Owners open this pool cleaner's lid with one push of a thumb. Please design the latch. Datum: the axis of its 4 mm pivot pin, x along it, y rearward, z up.

The pin is held in two lugs whose inner faces are at x ±23.1. The lid has a bar to catch, from y 5 to 8.5, with its top at z 32.5. Behind the bar is an opening 19.6 mm wide, back to y 16.

A coil spring, 6.5 mm outside and 5.1 mm inside, pushes forward on the latch at y 11.5, z 22, with 5.4 N and 1.5 N more per millimetre. The latch may turn 5 degrees before it meets a stop.

The push face shows in a notch in the trim, 44.8 mm wide, up to z 39, and slopes from 14 to 7 mm in front of the pin.

Lifting the cleaner pulls the bar up with 15 N, and it must never open then. It stands in sun and chlorinated water; 30,000 a year.

The hook must hold harder the more the lid pulls. It rises through the opening and grips the bar from behind, about 7.6 mm behind the pin. An upward pull there turns the hook further onto the bar, so 15 N cannot open it.

The hook overlaps the bar by 1.8 mm. At 33 mm above the pin, 5° moves it 33 × tan 5° = 2.9 mm, enough to let go. The sloped top of the hook lets the lid snap shut by itself.

Button, arm and hook are one moulding in light-stabilised acetal, which turns on the steel pin without grease. It parts down the middle, so both halves of the pivot bore draw outward, and one slide forms the finger dish.

The button is 44 mm wide, with 0.4 mm a side in its notch. A push square to its sloping face has a lever of 23 mm about the pin, so at the end of its travel it takes about 8.4 × 22 / 23 = 8 N, still light for a thumb. A short tapered peg keeps the spring in place.

CAD program (CadQuery, mm):

```python
"""Latch. The button in the trim; pressing it swings its hook off the lid's bar.
Drawn in the cleaner's own axes: the pivot pin's axis, the brief's datum, lies at y -88, z 90."""

import math
import cadquery as cq

WALL = 3.5
SIDES = (1, -1)  # right, left
LINE_Z = 112
LATCH = (-88, 90)
BUTTON_X = 22
CATCH = (-83, -79.5, 119)
BUTTON_FACE = ((-95, 127.6), (-101.8, 110.5))
SPRING_Y = (-76.5, -65.5)
LATCH_PIN = (4, 55)


def peg(at, way, d, length, draft=0.5):
    """A pin, boss or hole that narrows from its root by the draft."""
    tip = d / 2 - length * math.tan(math.radians(draft))
    return cq.Solid.makeCone(d / 2, tip, length, cq.Vector(*at), cq.Vector(*way))


def drafted(points, half_width, inset):
    """A (y, z) profile at the middle, drawn in by the inset at both sides."""
    middle = cq.Wire.makePolygon([cq.Vector(0, *p) for p in points], close=True)
    side = middle.offset2D(-inset, "intersection")[0].translate(cq.Vector(half_width, 0, 0))
    return cq.Workplane(obj=cq.Solid.makeLoft([middle, side])).mirror("YZ", union=True)


def button_plane():
    top, foot = (cq.Vector(0, *p) for p in BUTTON_FACE)
    return cq.Plane((top + foot) * 0.5, cq.Vector(1, 0, 0), cq.Vector(1, 0, 0).cross(top - foot))


y, z = LATCH
front, back, catch = CATCH
hook = catch + WALL + 0.5

arm = [(y - 2, z), (y + 1.6, z), (y + 1, 101.5), (-93.6, 108.4), (-98, 111.2), (-91.6, 127.6), *BUTTON_FACE, (-102.2, 108), (-96.9, 108), (-95.6, 105.6), (y - 2.2, 99.5)]
latch = drafted(arm, BUTTON_X, 0.22)

# a dish for the finger
depth = 0.9
inset = depth * math.tan(math.radians(70))
rim = cq.Sketch().rect(26, 12).vertices().fillet(5.5).reset()
floor = cq.Sketch().rect(26 - 2 * inset, 12 - 2 * inset).vertices().fillet(5.5 - inset).reset()
dish = cq.Workplane(button_plane()).placeSketch(rim, floor.moved(cq.Location(cq.Vector(0, 0, -depth)))).loft()
latch = latch.cut(dish)

# the button's face falls away at its sides
bevels = (
    cq.Workplane(button_plane())
    .transformed(rotate=(90, 0, 0))
    .polyline([(BUTTON_X - 4, 0), (BUTTON_X + 1, 0), (BUTTON_X + 1, -1.3)])
    .close()
    .extrude(15, both=True)
    .mirror("YZ", union=True)
)
latch = latch.cut(bevels)

for s in SIDES:
    latch = latch.union(cq.Workplane(obj=peg((0, y, z), (s, 0, 0), 8.4, BUTTON_X + 0.7)))

stem = [(y, 97), (SPRING_Y[0], 106), (SPRING_Y[0], hook + 7.5), (SPRING_Y[0] - 0.6, hook + 7.5), (back - 1.8, hook + 1), (back - 1.8, hook), (back + 0.2, hook), (back + 0.2, 107.5), (y - 1, 100)]
latch = latch.union(drafted(stem, 9, 9 * math.tan(math.radians(0.5))))
latch = latch.union(cq.Workplane(obj=peg((0, SPRING_Y[0] - 0.5, LINE_Z), (0, 1, 0), 4, 3.5, 6)))

for s in SIDES:
    latch = latch.cut(cq.Workplane(obj=peg((0, y, z), (s, 0, 0), LATCH_PIN[0] + 0.2, BUTTON_X + 1, -0.5)))

result = latch
```
